- Guides medals (34 × 21 × 0.9 mm) as they fall from the rolls of a coin press to a hole in the plate below.
- Datum: midpoint between the two roll axes, on the inner face of the rear frame plate.
- Frame plates: 50 mm apart. The rear one has M5 threads 52 and 98 mm below the datum, on the centre line.
- Rolls: 59.4 mm across, axes 30 mm to each side.
- Hole: 42 × 42 mm, centred 25 mm in front of the rear plate; its plate's top is 204 mm below the datum.
- A stud head, 18 mm across, stands 3 mm proud of the front plate, 0.6 mm to the right, 76 mm down.
- A 15 mm shaft crosses 33 mm to the right, 134 mm down.
- Indoors; stray grease. 60 a year.

Medals leave the rolls at odd angles, and a shaft and a stud lie close by. An upright channel keeps them together, with the front frame plate closing its open side.

It is 1.5 mm stainless 304, laser-cut, folded and polished, so it needs no coating that medals could scratch. Outside it is 44 mm wide, which passes the shaft by 3.5 mm; inside it is 41 mm, within the hole's 42 mm. The walls are 49.5 mm deep and stop 0.5 mm short of the front plate. Walls of 42 mm would end 5 mm behind the stud's head, but they leave an 8 mm slit on each side, and a medal 0.9 mm thick that turns flat to the front plate can slip out. At 49.5 mm the stud's head stands between the walls, over 10 mm clear of either. Walls this deep, so close together, need a gooseneck punch. At 49.5 mm the first wall swings about 5 mm past the punch's line, so its throat must have room for that.

The length is 171 mm. The top starts 32 mm below the roll axes, 3 mm clear of the rolls, and the foot ends 1 mm above the lower plate. Two 5.5 mm holes take the M5 screws. Beside the hole, a ledge of 2.5 mm remains at the back and one of 4 mm at the front; trials must show that no medal stops there. They must also show that none lodges on the stud's head: the gaps beside it, about 11 and 12 mm, are too narrow for a medal 21 mm wide that lies flat to the front plate.

The part in FreeCAD (millimetres):

```python
"""Exit slide.

The origin is at the middle of its foot, on the rear plate's face, 203 mm
below the brief's datum; y points up and z toward the front plate.
"""

import FreeCAD as App
import Part
from FreeCAD import Vector

THIN = 1.5
PLATE = 3
PEDESTAL_TOP = 672
DECK_TOP = PEDESTAL_TOP + PLATE
DIE_Z = 885
SOLE_T = 6
CHEEK_FOOT = DECK_TOP + SOLE_T - DIE_Z
EXIT_W = 44
EXIT_WALL = 49.5  # 0.5 short of the front plate, so that no medal slips out
EXIT_TOP = -32
EXIT_SCREWS = [-52, -98]


def rounded_box(w, length, height, z, r):
    """A box along +y, standing on z, with its two long lower edges rounded."""
    box = Part.makeBox(w, length, height, Vector(-w / 2, 0, z))
    edges = [
        e
        for e in box.Edges
        if e.BoundBox.YLength > length / 2 and e.BoundBox.ZMax < z + height / 2
    ]
    return box.makeFillet(r, edges)


def trough(w, length, wall, t):
    """A channel along +y."""
    inside = rounded_box(w - 2 * t, length, wall - t, t, t)
    return rounded_box(w, length, wall, 0, 2 * t).cut(inside)


EXIT_L = EXIT_TOP - CHEEK_FOOT - 1

holes = [
    Part.makeCylinder(2.75, THIN, Vector(0, y - EXIT_TOP + EXIT_L, 0))
    for y in EXIT_SCREWS
]

result = trough(EXIT_W, EXIT_L, EXIT_WALL, THIN).cut(holes)
Part.show(result)
```
